- The soft grip on a steel charger holder, which the cook screws onto a cream dispenser.
- Datum: the holder's open end.
- Steel underneath: a collar 25.2 mm in diameter from 17 to 31 mm, with a 26.8 mm step at 17 mm. Then a cup of 21.6 mm, whose far end is a 15° cone with a 6 mm edge radius and its crown at 76.2 mm.
- The hand turns it with up to 2.5 N·m, often with wet or creamy fingers, and draws it off once the charger is empty.
- The sleeve must not slip round or creep along the steel.
- The expanding gas chills the holder; the dishwasher heats it.
- No water or cream may collect under it.
- Volume: 50,000 a year.

Silicone keeps its grip both chilled and in the dishwasher. It is moulded straight over the primed steel, which bonds it, so it can't slip round and leaves no gap for water or cream.

The outside is a slight cone, from 27.3 mm at the collar's step to 29.8 mm at the far end. When the hand draws the holder off the dispenser, the thicker end helps to keep it from slipping. At about 14 mm radius, 2.5 N·m asks for roughly 180 N of friction, which is why the whole length from 17 to 75.5 mm is covered.

The wall is about 1 mm over the collar and grows to 4 mm over the cup. It starts against the steel step, 0.25 mm proud of it, so little of its edge can be picked at.

The far edge is rounded to 3 mm. A 14.5 mm opening leaves the crown of the cup bare.

The part in OpenSCAD (millimetres):

```openscad
// Holder sleeve.

$fn = 96;

holder_l = 75.5;
collar_step = 17;
sleeve_d0 = 27.3;
sleeve_d1 = 29.8;
sleeve_r = 3;
sleeve_hole = 14.5;
cup_top = 76.2;
cup_t = 1.2;
cup_bore = 19.2;
cup_r = 6;
cup_slope = 15;  // the end is a flat cone, which bears on a ring of the charger's dome
sleeve_seat_d = 25.2;
cup_z = 28;
collar_l = 31;  // the cup is welded into a turned collar under the sleeve, where an ironing press would leave one piece
cup_d = cup_bore + 2 * cup_t;
eps = 0.01;

function arc(centre, r, from, to, steps = $fn / 4) = [
    for (i = [0 : steps])
        let (a = from + (to - from) * i / steps)
        centre + r * [cos(a), sin(a)]
];

// The room inside the outer face of the holder's cup, as a half section.
module cup_form() {
    r = cup_d / 2;
    crown = [cup_r * sin(cup_slope), cup_top - cup_r * (1 - cos(cup_slope))];
    edge_z = crown[1] - (r - crown[0]) * tan(cup_slope);
    setback = cup_r * tan((90 - cup_slope) / 2);  // from the sharp edge to the ends of its rounding
    polygon(concat(
        arc([0, cup_top - cup_r], cup_r, 90, 90 - cup_slope),
        arc([r - cup_r, edge_z - setback], cup_r, 90 - cup_slope, 0),
        [[r, cup_z], [0, cup_z]]
    ));
}

// The tapered outside with its rounded top edge, as a half section.
module sleeve_form() {
    taper = atan((sleeve_d1 - sleeve_d0) / 2 / (holder_l - collar_step));
    round_x = sleeve_d1 / 2 - sleeve_r * tan(taper) - sleeve_r / cos(taper);
    polygon(concat(
        [[0, collar_step], [sleeve_d0 / 2, collar_step]],
        arc([round_x, holder_l - sleeve_r], sleeve_r, -taper, 90),
        [[0, holder_l]]
    ));
}

module sleeve() {
    rotate_extrude()
        difference() {
            sleeve_form();
            cup_form();
            square([sleeve_seat_d / 2, collar_l]);
            translate([0, holder_l - cup_r])
                square([sleeve_hole / 2, cup_r + eps]);
        }
}

sleeve();
```
